Forty-two magnets spin round the stator of a drone's motor. They need a ring behind them that holds them and closes their magnetic circuit.

Heights are from the magnets' lower edge.

- Magnets: 18 mm high, 5.3 mm wide, 87.3 mm across their backs, of alternate poles, with about 1 T in the air gap.
- Above: a lid whose flat rim sits at 21 mm, with a spigot 87.34 mm across that reaches 2.5 mm down into the ring.
- Below: a fixed deck at -6 mm. Cooling air enters between deck and ring, so leave at least 1.5 mm.
- Outside: no more than 95 mm across.
- Peak torque 6.5 N m; up to 4,440 rpm.
- Exposed to rain and spray.

We need 6,000 a year.

Only a magnetic material will do, and plain S235 carries flux well at little cost. Half of each magnet's flux turns through the ring to its neighbour: 1 T over 2.65 mm of magnet, in a wall of 1.8 mm, gives 1.5 T. That stays below saturation, so a thicker wall would only add mass at the rim.

The bore is 87.4 mm, which leaves a thin film of adhesive for magnets and spigot alike. The outside is then 91 mm.

The ring is 25 mm long. It runs from the lid's rim at 21 mm to -4 mm, so it covers the magnets' lower ends and leaves 2 mm for the air.

Spinning hardly loads it: at 4,440 rpm its own hoop stress is about 3 MPa.

I turn it from steel tube, which wastes far less than bar. The outer edges are broken by 0.4 mm so that the paint holds there. The bore stays bare for bonding. Left so, its lowest 4 mm and the gaps between the magnets would rust in rain and spray, and the rust would creep under the adhesive. They therefore get a coat of epoxy varnish once the magnets are bonded. A sharp edge would shed that varnish, so the bore's lower edge is broken by 0.4 mm too.

CAD program (FreeCAD, mm):

```python
"""Rotor yoke. The steel ring that carries the magnets and their flux; the magnets' lower edge lies at z = 13."""

import FreeCAD as App
import Part
from FreeCAD import Vector

POD_D = 91
YOKE_Z = 9
YOKE_TOP = 34
YOKE_BORE = 87.4
YOKE_EDGE = 0.4  # breaks the outer edges for the paint, and the bore's lower edge for the varnish


def turned(points):
    """Revolves (radius, z) points about an upright axis."""
    corners = [Vector(r, 0, z) for r, z in points]
    profile = Part.Face(Part.makePolygon(corners + corners[:1]))
    return profile.revolve(Vector(0, 0, 0), Vector(0, 0, 1), 360)


result = turned([
    (YOKE_BORE / 2, YOKE_Z + YOKE_EDGE),
    (YOKE_BORE / 2 + YOKE_EDGE, YOKE_Z),
    (POD_D / 2 - YOKE_EDGE, YOKE_Z),
    (POD_D / 2, YOKE_Z + YOKE_EDGE),
    (POD_D / 2, YOKE_TOP - YOKE_EDGE),
    (POD_D / 2 - YOKE_EDGE, YOKE_TOP),
    (YOKE_BORE / 2, YOKE_TOP),
])
Part.show(result)
```
